Back plate of a robot's lifting head. It joins the cross carriage to the vertical guide and screw. Datum: x centre line, h from the lower bearing block's underside, b behind the rail's seat; mm.
- Carriage arms, behind: M4 x±33, h13/107; 4 mm dowels x22, h13/107, standing out 4.
- Rail, in front: 15×195, centred h108.5, M4 at 60 pitch.
- Lower bearing block, in front: M4 from behind, x±19, h5. It must line up with the rail.
- Upper bearing housing, on h207: M5 x±12, b6; 4 mm dowels x±19, b7.
- Sheet cover: 90.6 inside; M3 in each side, h18/193, b6.
- Home sensor, in front: M3 x-34.5/-27.5, h172; its plug passes through a 12 mm hole at x-31, h198.
- Loads: 254 N screw thrust; 50 N tool, 106 ahead of the seat.
- 300 a year.

Rail, bearings and carriage all take their position from this plate, so it is milled from 6061-T6 and black anodised. The threads and dowel seats in its edges are cut in a jig.

The plate is 12 mm thick. That gives the M5 threads in the top edge 3.5 mm of metal on each side, and the rail's M4 screws a thread right through. It is 90.4 mm wide, 0.2 mm less than the cover's inside.

A rib 4 mm wide and 1.5 mm high runs the full height. The rail lies against it, and the lower bearing block can fit over the same rib, so one milled edge lines up guide and screw.

The carriage screws are sunk 4.4 mm from the front, so their 4 mm heads don't stand out. On the back, one dowel enters a round hole and the other a slot, so a small error in their spacing doesn't jam the plate.

The model, in CadQuery:

```python
"""Z plate. Back plate of the head. Its rib lines up the rail and the foot block, which is the lower bearing block.

z points up and y to the rear, from the robot's origin: h = z - 385 and b = y + 18.
"""

import cadquery as cq

SIDES = (-1, 1)
PITCH = {3: 0.5, 4: 0.7, 5: 0.8, 6: 1.0}
CLEAR = {3: 3.4, 4: 4.5, 5: 5.5, 6: 6.6}
COUNTERBORE = {3: 6.5, 4: 8, 5: 10}
SINK = {3: 3.4, 4: 4.4, 5: 5.5}
DOWEL = {4: (10, 6), 6: (16, 10)}  # ISO 2338: length, and how much of it is pressed in
DOWEL_FIT, DOWEL_SLOT = 0.02, 1  # tight in its seat and free in its hole; the second of a pair goes into a slot
THIN = 1.2
BEAM_BOTTOM = 385
BEAM_TOP = 505
BEAM_FLANGE = 8
SHOULDER_H = 1.5
SHOULDER_W = 4
RAIL_PITCH = 60
FLAG_W = 20
SENSOR_SCREWS = [(9, s * 3.5) for s in SIDES]
Z_SENSOR_LEAD_AT = 35
SENSOR_LEAD_D = 12
ARM_T = 8
ARM_GAP = 1
ARM_SCREW_X = 33
ARMS_Z = (BEAM_BOTTOM + BEAM_FLANGE + ARM_GAP + ARM_T / 2, BEAM_TOP - BEAM_FLANGE - ARM_GAP - ARM_T / 2)
ARM_DOWELS = [(22, z) for z in ARMS_Z]
HEAD_W = 93
HEAD_SCREWS_Z = (403, 578)
PLATE_W, PLATE_T, PLATE_FRONT, PLATE_BOTTOM, PLATE_TOP = HEAD_W - 2 * THIN - 0.2, 12, -18, 385, 592
PLATE_MIDDLE = PLATE_FRONT + PLATE_T / 2
Z_RAIL_Z = 493.5
Z_RAIL_SCREWS = [RAIL_PITCH * k for k in (-1, 0, 1)]
HOUSING_SCREWS = [(s * 12, PLATE_MIDDLE) for s in SIDES]
HOUSING_DOWELS = [(s * 19, PLATE_MIDDLE + 1) for s in SIDES]
FOOT_BLOCK_H = 10
FOOT_BLOCK_SCREW_X = 19
Z_SENSOR_X, Z_FLAG_Z = -31, 540
Z_SENSOR_Z = Z_FLAG_Z + FLAG_W / 2 - 2


def drilled(part, face, points, d):
    return part.copyWorkplane(face).pushPoints(points).hole(d)


def counterbored(part, face, points, m):
    return part.copyWorkplane(face).pushPoints(points).cboreHole(CLEAR[m], COUNTERBORE[m], SINK[m])


def tapped(part, face, points, m, depth):
    """Blind threads, drilled three pitches deeper."""
    core = m - PITCH[m]
    return part.copyWorkplane(face).pushPoints(points).cboreHole(core, m, depth, depth + 3 * PITCH[m])


def reamed(part, face, points, d, depth):
    return part.copyWorkplane(face).pushPoints(points).cskHole(d, d + 0.6, 90, depth)


def dowel_seats(part, face, points, d):
    return reamed(part, face, points, d - DOWEL_FIT, DOWEL[d][1])


def dowel_holes(part, face, hole, slot, d):
    """A blind hole, and a slot along the face's x for the second dowel of the pair."""
    depth = DOWEL[d][0] - DOWEL[d][1] + 0.5
    free = d + DOWEL_FIT
    part = reamed(part, face, [hole], free, depth)
    return part.copyWorkplane(face).pushPoints([slot]).slot2D(free + DOWEL_SLOT, free).cutBlind(-depth)


FOOT_BLOCK_Z = PLATE_BOTTOM + FOOT_BLOCK_H / 2
Z_SHOULDER_X = 15 / 2 + SHOULDER_W / 2
PLATE_H = PLATE_TOP - PLATE_BOTTOM

front = cq.Workplane("XZ", origin=(0, PLATE_FRONT, 0))  # points are (x, z)
back = cq.Workplane("ZX", origin=(0, PLATE_FRONT + PLATE_T, 0))  # points are (z, x)
top = cq.Workplane("XY", origin=(0, 0, PLATE_TOP))

plate = cq.Workplane("XY", origin=(-PLATE_W / 2, PLATE_FRONT, PLATE_BOTTOM)).box(PLATE_W, PLATE_T, PLATE_H, centered=False)
shoulder = cq.Workplane(
    "XY", origin=(Z_SHOULDER_X - SHOULDER_W / 2, PLATE_FRONT - SHOULDER_H, PLATE_BOTTOM)
).box(SHOULDER_W, SHOULDER_H, PLATE_H, centered=False)
plate = plate.union(shoulder)

plate = dowel_holes(plate, back, *[(z, x) for x, z in ARM_DOWELS], 4)
plate = dowel_seats(plate, top, HOUSING_DOWELS, 4)
plate = drilled(plate, front, [(0, Z_RAIL_Z + z) for z in Z_RAIL_SCREWS], 4)
plate = counterbored(plate, front, [(s * ARM_SCREW_X, z) for z in ARMS_Z for s in SIDES], 4)
plate = counterbored(plate, back, [(FOOT_BLOCK_Z, s * FOOT_BLOCK_SCREW_X) for s in SIDES], 4)
plate = drilled(plate, front, [(Z_SENSOR_X - v, Z_SENSOR_Z + u) for u, v in SENSOR_SCREWS], 3)
plate = drilled(plate, front, [(Z_SENSOR_X, Z_SENSOR_Z + Z_SENSOR_LEAD_AT)], SENSOR_LEAD_D)
plate = tapped(plate, top, HOUSING_SCREWS, 5, 12)
for s in SIDES:
    side = cq.Workplane(cq.Plane(origin=(s * PLATE_W / 2, PLATE_MIDDLE, 0), xDir=(0, 0, 1), normal=(s, 0, 0)))
    plate = tapped(plate, side, [(z, 0) for z in HEAD_SCREWS_Z], 3, 6)

result = plate
```
